Under a tilting cargo box hangs a metal frame. This part hides its right half and keeps splashes off. It moves with the box, which tilts up to 40 degrees, front end down. Datum: tilt axis; x forward, y left, z up.

- The box's floor has its underside at z 101, with M4 threads at x -235 and -125, y -198. The box's outer skin, 3 mm thick, turns in under the floor and ends at y -208.
- The frame's right cheek has its outer face at y -170; screw heads there reach y -178. Its lower edge climbs from x -18, z 13 to x -230, z 84. Its front edge climbs from x 6, z 20 to x 22, z 75. Round the axis a lug of radius 24 hangs lower and may show.
- A lift cylinder up to 57 mm wide works on the centre line behind the axis.
- With the box down, the chassis top is at z 12 behind x -48. From there to x 38 it is open out to y -191. The top beside and behind this opening belongs to the chassis's side cover, which goes on after this part.
- It must go on from the side. 40 a year.

A flat side with three straight edges to close can come from one blank, so the cover is 3 mm ABS, laser cut, with three flanges bent hot. No mould is needed.

The side plate's outer face is at y -185. That clears the screw heads by 4 mm inside and the chassis opening by 6 mm outside. It ends at z 10, so the lug shows below.

The rear flange turns in under the cheek and climbs at 19 degrees, nearly parallel to the cheek's edge. Where the chassis top begins, at x -48, it passes some 2 mm above it. It stops 35 mm from the centre line, clear of the cylinder. The front flange leans 16 degrees, like the cheek's front edge. With the box fully tilted, it stays 4 mm clear of the opening's front edge.

The top flange turns outward, flat against the floor, with holes for the two screws. It ends 1 mm short of the box's skin and lies flush with it. Both inward flanges slide in from the side, and the cover then rises a few millimetres to its seat. On its way in, its lower edge passes some 5 mm below the chassis top, so the chassis's side cover must be off, both to fit this part and to remove it.

The part in OpenSCAD (millimetres):

```openscad
// Right keel cover.

$fn = 96;

CLEAR_4 = 4.5;
SKIN_T = 3;
SLOT_HALF = 33;
BOX_BOTTOM = 98;
HOOD_RETURN = 208;
KEEL_HALF = 185;
KEEL_LOW = [-35, 10];
KEEL_SLOPE = 19;
KEEL_RUN = 240;
KEEL_BOW = [15, 26];
KEEL_BOW_LEAN = 16;
KEEL_BOW_GAP = 22;
KEEL_SCREWS = [-235, -125];
KEEL_SCREW_Y = 198;
PAN_Z = BOX_BOTTOM + SKIN_T;
eps = 0.01;

function polar(r, angle) = r * [cos(angle), sin(angle)];

// A quarter turn to the left.
function left(v) = [-v[1], v[0]];

// Points in the side view (x, z).
inner = KEEL_HALF - SKIN_T;
top = PAN_Z - 2 * SKIN_T;
run = polar(1, 180 - KEEL_SLOPE);
bow = polar(1, 90 - KEEL_BOW_LEAN);
heel = KEEL_LOW - left(run) * 2 * SKIN_T;
stem = KEEL_BOW + left(bow) * 2 * SKIN_T;
tip = heel + run * KEEL_RUN;
head = stem + bow * ((top - stem[1]) / bow[1]);
bow_end = head - bow * 2;

// A square flange, folded from the sheet's edge: the sheet ends at x = 0,
// the flange rises along y and runs along z.
module flange(t, width, length) {
    step = 360 / $fn;
    linear_extrude(length)
        polygon(concat(
            [[-1, -t]],
            [for (a = [-90 : step : 0]) [0, t] + polar(2 * t, a)],
            [[2 * t, width], [t, width]],
            [for (a = [0 : -step : -90]) [0, t] + polar(t, a)],
            [[-1, 0]]
        ));
}

module left_keel_cover() {
    difference() {
        union() {
            // side
            translate([0, KEEL_HALF, 0])
                rotate([90, 0, 0])
                    linear_extrude(SKIN_T)
                        polygon([
                            heel,
                            [heel[0] + 2, KEEL_LOW[1]],
                            [stem[0], KEEL_LOW[1]],
                            stem,
                            head,
                            [tip[0], top],
                            tip
                        ]);

            // sloping bottom
            translate([heel[0], inner, heel[1]])
                rotate([180, 90 + KEEL_SLOPE, 0])
                    flange(SKIN_T, inner - SLOT_HALF - 2, KEEL_RUN);

            // bow
            translate([bow_end[0], inner, bow_end[1]])
                rotate([180, KEEL_BOW_LEAN, 0])
                    flange(SKIN_T, inner - KEEL_BOW_GAP, norm(bow_end - stem));

            // top, folded outward
            translate([head[0] - 6, KEEL_HALF, top])
                rotate([0, -90, 0])
                    flange(SKIN_T, HOOD_RETURN - KEEL_HALF - 1, head[0] - tip[0] - 12);
        }

        for (x = KEEL_SCREWS)
            translate([x, KEEL_SCREW_Y, BOX_BOTTOM - eps])
                cylinder(d = CLEAR_4, h = SKIN_T + 2 * eps);
    }
}

mirror([0, 1, 0])
    left_keel_cover();
```
